When a steering coupling's rubber disc has twisted between 5 and 6° either way, this piece must stop it, steel on steel, and carry 155 Nm, or 200 Nm if the disc is torn. Taking the disc's face and the shaft's axis as datum, it is held by two 6.4 mm rivets 25 mm either side of the axis, and an 11.9 mm spigot passes through its middle. The yoke opposite is forged. It has a 36 mm round base 7 mm from the disc and, at right angles to the rivets, two bosses 11 mm tall, from 15 to 35 mm out; they are 20 mm wide at 25 mm out and narrow outward by 5° a side. Between them a land of the same taper, 24.4 mm wide at the axis, comes to 5 mm from the disc. Salt water reaches it, everything must stay within 40 mm of the axis, and 30,000 a year are wanted.

One stamping can do this: 3 mm S355 strip of cold-forming grade, zinc-plated against salt.

The flat middle, 17 mm wide, carries the rivets and passes under the yoke's land with 2 mm to spare. The notches' floors, already rising, clear the land by 1 mm, and their corners by 0.5 mm. On each side a wing is bent up by 28° and notched to straddle a boss. The notch is 24.5 mm wide at its floor, with 1 mm corner radii, and widens outward by 0.3 mm. At 5.5° of twist its flank meets the boss's within 0.3° of flat, first at the inner end, so the load comes in near the bend and not at the wing's tip. With 3 mm radii the boss's inner edge would meet a corner first. There 155 Nm would put 4.2 kN on the edge and crush it by some 0.4 mm, where half a degree is only 0.16 mm.

On the flanks, half a degree is 0.12 mm at the inner end, 14 mm from the axis, so as-forged bosses and notches punched before bending would miss the 5 to 6° window. The notches are therefore punched 0.5 mm narrow on each flank and trimmed after bending, true to 0.05 mm from the rivet holes. The yoke's designer is asked to forge the flanks of the bosses and the land with 1 mm of stock and mill them back to the sizes above, also true to 0.05 mm. Together that is 0.1 mm, or 0.4°, so the stop comes between 5.1 and 5.9°.

The bends have a 4 mm inside radius, 1.3 times the thickness, to avoid cracks. The 12.5 mm middle hole comes within 2.3 mm of them and would be pulled out of round, so it is drilled after bending.

CAD program (CadQuery, mm):

```python
"""Wing plate. The rivets lie on x; the wings rise from the disc, and their notches straddle the yoke's bosses."""

import cadquery as cq

rivet_r = 25
spigot_hole = 12.5
rivet_d = 6.4
rivet_hole = 6.5
plate_end = rivet_r + 1.5 * rivet_d
wing_t, wing_flat, wing_root, wing_bend_r, wing_angle, wing_l, notch, notch_flare, notch_floor = 3, 8.5, 29, 4, 28, 17.5, 12.26, 0.2, 1.2
rivets = [(rivet_r, 0), (-rivet_r, 0)]
wing_middle = [(wing_root + 1.5, -wing_flat), (plate_end + 1.5, 0, 12), (wing_root + 1.5, wing_flat)]
# The notches are drawn as trimmed after bending, true to 0.05 mm from the rivet holes; their flanks meet the bosses' at 5.5 degrees of twist
wing = [(wing_root, 0), (wing_root - 4.5, 10, 25), (notch + notch_flare, wing_l + 2, 1.5), (notch, notch_floor, 1)]


def outline(corners):
    """A face through corners (x, y) or (x, y, radius)."""
    points = [c[:2] for c in corners]
    face = cq.Sketch().polygon(points + points[:1])
    for x, y, *radius in corners:
        if radius:
            face = face.reset().vertices(cq.selectors.NearestToPointSelector((x, y, 0))).fillet(radius[0])
    return face.reset()


def mirror_x(corners):
    return corners + [(-x, y, *radius) for x, y, *radius in corners[::-1] if x]


bend = ((0, wing_flat, wing_t + wing_bend_r), (1, wing_flat, wing_t + wing_bend_r))
start = cq.Plane(origin=(0, wing_flat, wing_t / 2), xDir=(1, 0, 0), normal=(0, 1, 0))

middle = (
    cq.Workplane("XY")
    .placeSketch(outline(mirror_x(wing_middle)))
    .extrude(wing_t)
    .faces(">Z")
    .workplane(origin=(0, 0, 0))
    .hole(spigot_hole)
    .pushPoints(rivets)
    .hole(rivet_hole)
)

sections = [
    cq.Workplane(start).rect(2 * (wing_root + 1.5 * (1 - k)), wing_t).val().rotate(*bend, wing_angle * k)
    for k in (0, 0.5, 1)
]
raised_wing = (
    cq.Workplane("XY", origin=(0, wing_flat, 0))
    .placeSketch(outline(mirror_x(wing)))
    .extrude(wing_t)
    .rotate(*bend, wing_angle)
    .union(cq.Workplane(obj=cq.Solid.makeLoft(sections)))
)

result = middle.union(raised_wing).union(raised_wing.mirror("XZ"))
```
